- Middle floor of a round delivery robot. Datum: robot axis, +y to the rear.
- Stands on eight M5 pillars: (±140, −128), (±137, 95), (±108, ±174).
- Carries four M5 posts at (±115, ±95), about 270 N in all.
- The battery, 130 × 180 and centred, and fuses behind it to y = 130, come out upward; a cover closes the way.
- A scanner, 76 across at (0, −160), stands through the deck with its plug at +x. Its plate hangs on four M3 screws, 84 × 66 apart about (0, −157).
- On top, M4: computer, 94 × 142 about (140, 0); 60 mm fan, 50 × 50 about (0, 174). M3: board, 61 × 101 about (−140, 0); eight light-ring screws at radius 223, 28° either side of each axis.
- Cable ways, 24 clear: (±95, 150), (−140, 128), (−170, −90).
- Radius at most 233. 3,000 a year.

Nearly everything here is a hole in a flat floor, so I laser cut one disc from 3 mm aluminium. A pressing tool would make every changed hole expensive. The disc has a radius of 228 mm.

Each post stands close to a pillar, 22 mm away at the rear and 41 mm at the front, so the 270 N hardly bends the sheet.

The hatch is 146 × 248 mm, centred 10 mm behind the axis, and passes both battery and fuses. The scanner's opening comes within 6.5 mm of it. That web is narrow, but no post's load has to cross it.

The sheet holds M3 threads directly, for the board and the light ring. M4 screws get clinch nuts in 5.4 mm holes: four each for computer, fan and hatch cover. All of them can then be undone from above. The cable ways are 30 mm holes for rubber grommets with a 24 mm bore, as a bare laser edge would cut the insulation.

CAD program (CadQuery, mm):

```python
"""Base deck."""

import math
import cadquery as cq

SIDES = (1, -1)
CLEAR = {3: 3.4, 4: 4.5, 5: 5.5, 6: 6.6, 8: 9}  # ISO 273 clearance holes
CARRIER_SCREW_R, CARRIER_SCREW_BEARING = 223, 28
PILLARS = [(s * x, y) for x, y in ((140, -128), (137, 95), (108, -174), (108, 174)) for s in SIDES]
SHEET = 3
DECK_R = 228
HATCH_Y = 10
HATCH = (146, 248)
HATCH_SCREWS = [(sx * 82, sy * 90) for sy in (-1, 1) for sx in SIDES]
POST_X, POST_Y = 115, 95
LOWER_POSTS = [(sx * POST_X, sy * POST_Y) for sy in (-1, 1) for sx in SIDES]
GROMMET = (30, 24, 36)
DECK_GROMMETS = [(95, 150), (-95, 150), (-140, 128), (-170, -90)]
BOARD_EDGE = 4.5
BOARDS = {"Power board": (180, 76), "Brake board": (72, 68), "Motion board": (110, 70), "Door board": (90, 56), "Head board": (80, 50)}
MOTION_BOARD_X = -140
BOARD_PROPS = {"Power board": [(31, -10), (-29, -23)]}  # more standoffs, where fuses and heavy plugs are pushed in
COMPUTER_X = 140
COMPUTER_HOLES = (142, 94)
LIDAR_Y = -160
LIDAR_D = 76
LEVEL_Y = -157
LEVEL_HOLES = (84, 66)
FAN_Y = 174
FAN_BORE = 57
FAN_HOLES = 50
CLINCH_HOLE = 5.4


def polar(r, bearing):
    """x and y of the place at r from the tower's axis, so many degrees from the front."""
    return r * math.sin(math.radians(bearing)), -r * math.cos(math.radians(bearing))


def grid(x, y, across, along):
    return [(x + sx * across / 2, y + sy * along / 2) for sy in (-1, 1) for sx in SIDES]


def board_holes(name, y=0, x=0):
    return grid(x, y, BOARDS[name][0] - 2 * BOARD_EDGE, BOARDS[name][1] - 2 * BOARD_EDGE) + [(x + u, y + v) for u, v in BOARD_PROPS.get(name, [])]


LEVEL_SCREWS = grid(0, LEVEL_Y, *LEVEL_HOLES)
COMPUTER_SCREWS, FAN_SCREWS = grid(COMPUTER_X, 0, *COMPUTER_HOLES[::-1]), grid(0, FAN_Y, FAN_HOLES, FAN_HOLES)
CARRIER_SCREWS = [polar(CARRIER_SCREW_R, 90 * k + s * CARRIER_SCREW_BEARING) for k in range(4) for s in SIDES]

hatch = (
    cq.Workplane("XY", origin=(0, HATCH_Y, 0))
    .box(*HATCH, SHEET, centered=(True, True, False))
    .edges("|Z").fillet(8)
)
# for the lidar and its plug
lidar_plug = (
    cq.Workplane("XY", origin=(0, LIDAR_Y, 0))
    .box(LIDAR_D / 2 + 18, 24, SHEET, centered=(False, True, False))
    .edges("|Z").fillet(3)
)

deck = (
    cq.Workplane("XY")
    .circle(DECK_R)
    .extrude(SHEET)
    .cut(hatch)
    .cut(lidar_plug)
    .faces(">Z").workplane(origin=(0, 0, 0))
    .pushPoints([(0, LIDAR_Y)]).hole(LIDAR_D + 3)
    .pushPoints(DECK_GROMMETS).hole(GROMMET[0])
    .pushPoints([(0, FAN_Y)]).hole(FAN_BORE)
    .pushPoints(PILLARS + LOWER_POSTS).hole(CLEAR[5])
    .pushPoints(LEVEL_SCREWS).hole(CLEAR[3])
    .pushPoints(COMPUTER_SCREWS + HATCH_SCREWS + FAN_SCREWS).hole(CLINCH_HOLE)
    .pushPoints(CARRIER_SCREWS + [(MOTION_BOARD_X + y, x) for x, y in board_holes("Motion board")]).hole(3)
)

result = deck
```
